Under a pool cleaner hangs a row of four double-hinged flaps that keep suction on the floor. This is the upper half of one flap. The datum is the upper hinge's axis, with the flap hanging straight down.

- Upper hinge: a fixed 4 mm pin, free over 22.6 mm between knuckles of 4.6 mm diameter.
- Lower half: has a snap claw 28 mm wide and 7.6 mm across, open upward, bored 4.26 mm for a pin. Its axis lies 20 mm below the datum.
- Flaps stand 51.4 mm apart and must not touch, yet leave little gap. Play in the pins' mounts can bring two neighbours up to 0.6 mm closer.
- Swings from 73° forward to 3° aft of the datum position; the lower half folds from 59° forward to 64° aft, measured from in line with this part.
- Must sink and hang by its own weight under water.
- Suction of about 1.2 kPa, and knocks from drain covers.
- Snaps on and off by hand; 160,000 a year.

Since it must sink and also snap, I use acetal: it is denser than water and springy.

The leaf is 49 mm wide, which leaves 2.4 mm to its neighbour, and 2.4 mm thick. Its top edge stops 0.4 mm under the fixed knuckles, so little water leaks over it. A claw 22 mm wide takes the upper pin. Its bore is 4.26 mm and its mouth 3.2 mm, so the 4 mm pin snaps through and then turns freely.

The width follows from the play. Each claw slides 0.3 mm either way on its pin, which with the mounts' play closes the gap by up to 0.6 + 0.6 = 1.2 mm. Each claw also has 0.34 mm of play up and down between its bore's floor and its lips. Over the claw's 22 mm this lets the flap lean, and brings the ears' lower edge, 23 mm below the datum, 0.34 / 22 × 23 = 0.36 mm nearer: 0.7 mm for two flaps. At 51 mm wide the gap would be 0.4 mm, 1.5 mm too little, and at 50 mm still 0.5 mm too little. So the leaf, rib and ears are 49 mm wide; that gives a gap of 2.4 mm, under 5% of the row, and leaves 2.4 - 1.2 - 0.7 = 0.5 mm with all this play taken up.

Below, a 4 mm pin spans 28.6 mm between two ears, leaving 0.3 mm on each side of the lower claw. The ears are boxed out to avoid thick lumps. A cross rib above the pin covers the gap over the lower claw and stiffens the leaf.

The mould parts through the leaf, and two side cores form the upper claw.

The model, in FreeCAD:

```python
"""Skirt link. The upper leaf of a front skirt: a claw above, a pin between two boxed ears below. A rib covers the lower leaf's claw."""

import math

import FreeCAD as App
import Part
from FreeCAD import Vector

DRAFT = 0.6
WALL = 2.4
SKIRT_HALF = 24.5  # leaves 2.4 to the next flap, of which the play in hinges and mounts can take up 1.9
HINGE_PIN_D = 4
CLAW_D = 7.6
CLAW_HALF = 11
KNUCKLE_R, EAR_R, HINGE_GAP = 2.3, 3, 0.4  # each leaf comes this close to its knuckles, so that the water enters at the pool's floor
LINK_L = 20


def block(x0, x1, y0, y1, z0, z1):
    return Part.makeBox(x1 - x0, y1 - y0, z1 - z0, Vector(x0, y0, z0))


def rod(d, half, z):
    """A cylinder along x, centred on x = 0."""
    return Part.makeCylinder(d / 2, 2 * half, Vector(-half, 0, z), Vector(1, 0, 0))


def drafted(x0, x1, z0, z1, end):
    """A block that has its full size at y = 0 and narrows toward end."""
    inset = abs(end) * math.tan(math.radians(DRAFT))
    solid = Part.makeWedge(x0, 0, z0, z0 + inset, x0 + inset, x1, abs(end), z1, z1 - inset, x1 - inset)
    return solid if end > 0 else solid.mirror(Vector(0, 0, 0), Vector(0, 1, 0))


def both_sides(*solids):
    return [*solids, *(solid.mirror(Vector(0, 0, 0), Vector(1, 0, 0)) for solid in solids)]


def claw_mouth():
    """The bore of a snap hinge and the way into it from above."""
    bore = rod(HINGE_PIN_D + 0.26, CLAW_HALF, 0)
    points = [(-1.6, 0), (1.6, 0), (1.6, 2.3), (2.9, 4.5), (-2.9, 4.5), (-1.6, 2.3), (-1.6, 0)]
    way = Part.Face(Part.makePolygon([Vector(-CLAW_HALF, y, z) for y, z in points]))
    return bore.fuse(way.extrude(Vector(2 * CLAW_HALF, 0, 0)))


rib = CLAW_D / 2 + 0.3 - LINK_L

# ear, round below and flat at y = 2.2
ear_x = CLAW_HALF + 3.3
ear_top = rib + 0.5
a = Vector(ear_x, -EAR_R, ear_top)
b = Vector(ear_x, -EAR_R, -LINK_L)
c = Vector(ear_x, 2.2, -LINK_L - math.sqrt(EAR_R**2 - 2.2**2))
d = Vector(ear_x, 2.2, ear_top)
ear = Part.Face(Part.Wire([
    Part.makeLine(a, b),
    Part.Arc(b, Vector(ear_x, 0, -LINK_L - EAR_R), c).toShape(),
    Part.makeLine(c, d),
    Part.makeLine(d, a),
])).extrude(Vector(SKIRT_HALF - ear_x, 0, 0))

link = block(-SKIRT_HALF, SKIRT_HALF, -WALL, 0, rib + 1, -KNUCKLE_R - HINGE_GAP)
link = link.makeFillet(0.6, [e for e in link.Edges if e.BoundBox.YLength > WALL / 2])
link = link.multiFuse([rod(CLAW_D, CLAW_HALF, 0), block(-CLAW_HALF, CLAW_HALF, -WALL, 0, -5, -1)])
link = link.removeSplitter().cut(claw_mouth())
ribs = [drafted(-SKIRT_HALF, SKIRT_HALF, rib, rib + 1.8, end) for end in (-4.5, 2.2)]
link = link.multiFuse(ribs + both_sides(ear)).removeSplitter()
for pocket in both_sides(block(CLAW_HALF + 5, SKIRT_HALF - 1.6, -3, 0, -LINK_L - 1, -LINK_L + 3.6)):
    link = link.cut(pocket)
link = link.fuse(rod(HINGE_PIN_D, CLAW_HALF + 4, -LINK_L)).removeSplitter()

result = link
Part.show(result)
```
